- Rear wall of a welded, watertight battery tub. It also holds the pack's cover and locks the pack to the robot.
- Datum: middle of the tub's floor, at its underside; y across, z up.
- The tub's U-shaped sheet, 270 mm wide outside, meets this wall's inner face and is welded to it all round. A rim is welded on top at z 168.
- Cover, outside: M4 screws at y ±142, z 40, 100 and 150. It is 298 wide.
- Robot's tray, outside: M5 thumb screws at y ±142, z 17, often undone.
- No thread may open into the tub.
- Load: its share of a 300 N lift.
- Rain and spray.
- 100 needed yearly.

The screws lie at 142 from the middle, while the tub ends at 135. So I let this wall run past the tub on both sides, to 298 mm in all. The threads then sit in two 14 mm wings outside the weld, and none can leak into the battery.

The wall is 2 mm 5052, laser-cut flat; it welds to the tub's sheet. That is too thin for threads that are used often, so hard clinch nuts are pressed in from the inner side: six M4 in 5.4 holes and two M5 in 6.4 holes. The larger nut's body still clears the tub by 2.6 mm.

The lower edge stands 1 mm above the floor's underside. This leaves a step for the weld bead, which then doesn't lift the tub off its tray. The upper edge ends at 168, where the rim lies on it.

The part in FreeCAD (millimetres):

```python
"""Battery back."""

import FreeCAD as App
import Part
from FreeCAD import Vector

CASE_W = 298
TUB_SIDE_T = 2
TUB_H = 168
CASE_SCREWS = [(s * 142, z) for s in (-1, 1) for z in (40, 100, 150)]  # like the locks, they lie outside the tub's end walls
CASE_LOCKS = [(s * 142, 17) for s in (-1, 1)]
CLINCH = {4: (5.4, 7.9, 2), 5: (6.4, 8.7, 2), 6: (8.7, 11, 4)}  # hole, body, height


def bore(shape, d, start, end, points):
    return shape.cut([Part.makeCylinder(d / 2, end - start, Vector(x, y, start)) for x, y in points])


def slab(length, width, start, end, at=(0, 0), radius=0):
    corner = Vector(at[0] - length / 2, at[1] - width / 2, start)
    box = Part.makeBox(length, width, end - start, corner)
    if radius:
        upright = [e for e in box.Edges if abs(e.Vertexes[0].Z - e.Vertexes[-1].Z) > 1e-6]
        box = box.makeFillet(radius, upright)
    return box


def tub_side():
    """Drawn in y and z; its lower edge stands 1 above the floor's underside, for the weld."""
    side = slab(CASE_W, TUB_H - 1, 0, TUB_SIDE_T, (0, (TUB_H + 1) / 2), 1)
    return bore(side, CLINCH[4][0], 0, TUB_SIDE_T, CASE_SCREWS)


back = tub_side()
back = bore(back, CLINCH[5][0], 0, TUB_SIDE_T, CASE_LOCKS)

result = back
Part.show(result)
```
